Two of these blades form a folding propeller of 610 mm diameter and 203 mm pitch, which turns clockwise seen from above on a survey drone. Each pivots on a 6 mm upright bolt, 27 mm from the rotor's axis, between a 12 mm steel shim below and an 11 mm plastic washer above, which stand 9 mm apart; an 18 mm wide plate lies 1 mm above that space, and the blade must fold by 90° both back and forward, because a propeller's two blades are packed pointing the same way. At full thrust, 5,700 rpm, a blade lifts 49 N. It works in rain and sun, and 400 are needed a year.

Pull governs the root. A 40 g blade with its mass centred 126 mm from the axis pulls 0.040 x 0.126 x 597² = 1.8 kN. PA6-GF30 is moulded round a bronze bush, whose 9 mm seat runs through the eye. The eye is 28 mm across with about 119 mm² beside the bush, so the mean stress is 15 MPa. The bore's edge sees more, and needs a fatigue test.

The boss is 9 mm high to fill the space between the washers, but the rim round it is 5.5 mm, so that it moulds without voids. A spine carries the boss's height out along the root, cored from below by a 7 mm pocket. The root lies low, flush with the eye's underside, because thrust stretches that face and a step there would start a crack.

The blade is 278 mm long from its pivot. Its angle falls from 24° near the root to 6° at the tip, which holds the pitch nearly even over the outer half.

The model, in build123d:

```python
"""Propeller blade CW. The origin lies on the pivot's axis, halfway up the eye; x points to the tip and z up. The rotor's axis is at x = -27."""

import functools
import math
from build123d import *

BLADE_EYE_R, BLADE_EYE_T, BLADE_LAND, BLADE_CAMBER, BLADE_DRAFT = 14, 9, 0.9, 0.035, 2
BLADE_WEB_T, BLADE_SEAT_R, BLADE_BOSS_R, BLADE_BOSS_FILLET, BLADE_GATE_FLAT = 5.5, 7, 7.5, 3, 0.4  # the eye is thinner round its boss, so that it moulds without voids
BLADE_ROOT_Z, BLADE_RIM_BEVEL, BLADE_RIM_BLEND = -1.8, (3.5, 1.7), 14  # thrust stretches the underside, so the root lies low and leaves the eye's seat without a step
BLADE_SPINE_W, BLADE_SPINE_H, BLADE_ROOT_ROUND = 15, {9: 3.1, 20: 2.2}, 0.15  # a spine, its height by span, carries the boss out along the root, which is full to its edges
BLADE_POCKET, BLADE_POCKET_AT, BLADE_POCKET_SLOPE, BLADE_POCKET_DRAFT = (30, 7), 10.8, 3, 3  # cores the spine from below, and runs out along the blade
BLADE_CONE, BLADE_DROOP = 3, 16  # the blade climbs from its root and droops again, so that its own pull takes thrust off the root
BLADE_BUSH = (6.05, 9)
BLADE_ROWS = [(0, 12, -12, 5.2, 0), (9, 12, -14.5, 5.8, 3), (20, 12, -19, 5.6, 15), (35, 13, -24, 5.6, 24), (63, 16, -31, 4.2, 20), (93, 17, -30, 4, 15.5),
              (123, 16, -27, 3.6, 12.5), (163, 15, -22, 3.1, 10), (213, 12, -17, 2.5, 8), (248, 10, -13, 2, 7), (268, 6, -10.5, 1.6, 6.5), (278, -1, -7, 1.3, 6)]
BLADE_RIM_Z = (BLADE_RIM_BEVEL[1] - BLADE_EYE_T / 2, BLADE_WEB_T - BLADE_EYE_T / 2)
CUT = Mode.SUBTRACT
FRONT = Plane.XZ


def discs(d, at=((0, 0),)):
    with BuildSketch() as s:
        with Locations(*at):
            Circle(d / 2)
    return s.sketch


def oblongs(w, h, r=0, at=((0, 0),), angle=0):
    """Rectangles with corner radius r; slots where r is half the width."""
    with BuildSketch() as s:
        with Locations(*at):
            if 2 * r >= min(w, h):
                SlotOverall(max(w, h), min(w, h), rotation=angle + 90 * (h > w))
            elif r:
                RectangleRounded(w, h, r, rotation=angle)
            else:
                Rectangle(w, h, rotation=angle)
    return s.sketch


def between(x0, x1, y0, y1, r=0):
    return oblongs(abs(x1 - x0), abs(y1 - y0), r, [((x0 + x1) / 2, (y0 + y1) / 2)])


def outline(points, r=0):
    """A polygon. r rounds all corners; a third number in a point rounds that one."""
    if sum(p[0] * q[1] - q[0] * p[1] for p, q in zip(points, [*points[1:], points[0]])) < 0:
        points = points[::-1]
    with BuildSketch() as s:
        Polygon(*[p[:2] for p in points], align=None)
        for p in points:
            if radius := p[2] if len(p) > 2 else r:
                fillet(s.vertices().sort_by_distance((*p[:2], 0))[0], radius)
    return s.sketch


def bar(a, b, w):
    step = Vector(*b) - Vector(*a)
    return oblongs(step.length + w, w, w / 2, [tuple(Vector(*a) + step / 2)], math.degrees(math.atan2(step.Y, step.X)))


def layer(sketch, z0, z1, mode=Mode.ADD, plane=Plane.XY):
    """Extrudes a sketch between two heights over a plane."""
    extrude((plane.offset(z0) * sketch).faces(), amount=z1 - z0, dir=plane.z_dir, mode=mode)


def drill(d, z0, z1, at=((0, 0),), plane=Plane.XY):
    layer(discs(d, at), z0, z1, CUT, plane)


def spun(points, mode=Mode.ADD):
    """Revolves a half section of (radius, z) about z."""
    revolve((FRONT * outline(points)).faces(), Axis.Z, mode=mode)


def rim_at(builder, z, axis=Axis.Z):
    """The outer edges of the flat face at that height."""
    faces = [f for f in builder.faces().filter_by(axis) if abs(f.center().dot(axis.direction) - z) < 0.001]
    return max(faces, key=lambda f: f.area).outer_wire().edges()


def blade_lines(row):
    """Points of a blade section from its leading to its trailing edge: (y, height of the mean line, thickness above it, thickness below it)."""
    span, lead, trail, thick, angle = row
    chord, foil = lead - trail, min(span / BLADE_ROWS[3][0], 1) ** 2  # the root turns into the aerofoil: 0 in the eye, 1 where the root ends
    rise = BLADE_ROOT_Z + span * math.tan(math.radians(BLADE_CONE)) - BLADE_DROOP * (span / BLADE_ROWS[-1][0]) ** 2
    points = []
    for c in (0, 0.06, 0.18, 0.35, 0.55, 0.78, 1):
        y, arch = lead - c * chord, 4 * c * (1 - c)
        fullness = foil * 2.6 * math.sqrt(c) * (1 - c) + (1 - foil) * arch**BLADE_ROOT_ROUND
        half = (BLADE_LAND + (thick - BLADE_LAND) * fullness) / 2
        spine = BLADE_SPINE_H.get(span, 0) * max(1 - (2 * y / BLADE_SPINE_W) ** 2, 0)
        points.append((y, rise + y * math.tan(math.radians(angle)) + foil * BLADE_CAMBER * chord * arch, half + spine, half))
    return points


def blade_pocket():
    """The room of the pocket under the spine."""
    with BuildPart() as p:
        extrude(bar((0, 0), (BLADE_POCKET[0], 0), BLADE_POCKET[1]), amount=-BLADE_EYE_T, taper=-BLADE_POCKET_DRAFT)
        fillet(rim_at(p, 0), 0.45 * BLADE_POCKET[1])
    return Pos(BLADE_POCKET_AT, 0, 0) * Rot(0, BLADE_POCKET_SLOPE, 0) * p.part


@functools.cache
def make_blade_ccw():
    sections, pocket = [], blade_pocket()
    for row in BLADE_ROWS:
        upper = [Vector(row[0], y, z + above) for y, z, above, _ in blade_lines(row)]
        lower = [Vector(row[0], y, z - below) for y, z, _, below in blade_lines(row)]
        skins = [Edge.make_spline(points, parameters=list(range(len(points)))) for points in (upper, lower[::-1])]
        sections.append(Face(Wire([skins[0], Edge.make_line(upper[-1], lower[-1]), skins[1], Edge.make_line(lower[0], upper[0])])))
    half, draft = BLADE_EYE_T / 2, math.tan(math.radians(BLADE_DRAFT))
    under, web = BLADE_RIM_Z
    rim = [(BLADE_EYE_R - abs(z - BLADE_ROOT_Z) * draft, z) for z in (under, BLADE_ROOT_Z, web)]
    with BuildPart() as p:
        loft(sections)
        spun([(0, -half), (BLADE_EYE_R - BLADE_RIM_BEVEL[0], -half, BLADE_RIM_BLEND), *rim, (BLADE_BOSS_R, web, BLADE_BOSS_FILLET), (BLADE_SEAT_R, half), (0, half)])
        fillet([e for e in p.edges(Select.NEW) if e.bounding_box().min.Z > web - 0.01 and e.geom_type == GeomType.BSPLINE], BLADE_BOSS_FILLET)  # where the root meets the eye's top
        layer(between(-BLADE_EYE_R - 1, BLADE_GATE_FLAT - BLADE_EYE_R, -BLADE_EYE_R, BLADE_EYE_R), -half, half, CUT)
        drill(BLADE_BUSH[1], -half, half)
        add(pocket, mode=CUT)
    return p.part


with BuildPart() as p:
    add(make_blade_ccw().mirror(Plane.XZ))

result = p.part
```
